Spilt liquid must not climb out between a heater's hot well and its cover. This part closes that joint.

Sizes are in mm from the middle of the cover's opening, heights down from the cover's underside.

- Cover: flat underside, opening 149.5 × 192 with R1 corners. The part stays with the cover when that is taken off, and must not show in the opening.
- Well wall: a rim 1.21 thick, 151.5 × 194 inside, standing 2.6 below the cover.
- Insulation boards: 5 thick, 0.3 outside the wall, tops 4.0 below the cover; they must not be crushed.
- Rim temperature up to 135 °C; splashes of water and ethanol.
- The cover is held by four screws only, so the joint must close under light force.
- 1,500 a year.

Light closing force and a thin metal rim call for something soft that the rim can sink into. I use closed-cell silicone foam, which stands the heat and doesn't soak up liquid, with an adhesive back that keeps it on the cover.

At 4 mm thick it just meets the insulation boards, while the wall's rim sinks in 1.4 mm, about a third. That is enough to take up an uneven rim.

The hole is 150.5 × 193 mm. Its edge sits 0.5 mm back from the cover's opening, out of sight, and still reaches 0.5 mm inside the wall. The web is 7 mm wide, so it covers the rim and the boards beside it, and the frame is strong enough to handle while it is being stuck down.

It is a flat frame with one thickness, so a steel-rule die cuts it from sheet in one stroke.

CAD program (CadQuery, mm):

```python
"""Rim gasket. z points up from its lower face, which lies 4 mm below the cover's underside."""

import cadquery as cq

BAY_W, BAY_L, BAY_R = 149.5, 192, 1
OVERHANG = 1
GASKET_T, GASKET_W = 4, 7  # the wall's rim sinks a third into it
GASKET_HOLE = (BAY_W + OVERHANG, BAY_L + OVERHANG)

opening = cq.Workplane("XY").rect(*GASKET_HOLE).extrude(GASKET_T).edges("|Z").fillet(BAY_R)

gasket = (
    cq.Workplane("XY")
    .rect(*[side + 2 * GASKET_W for side in GASKET_HOLE])
    .extrude(GASKET_T)
    .edges("|Z")
    .fillet(BAY_R)
    .cut(opening)
)

result = gasket
```
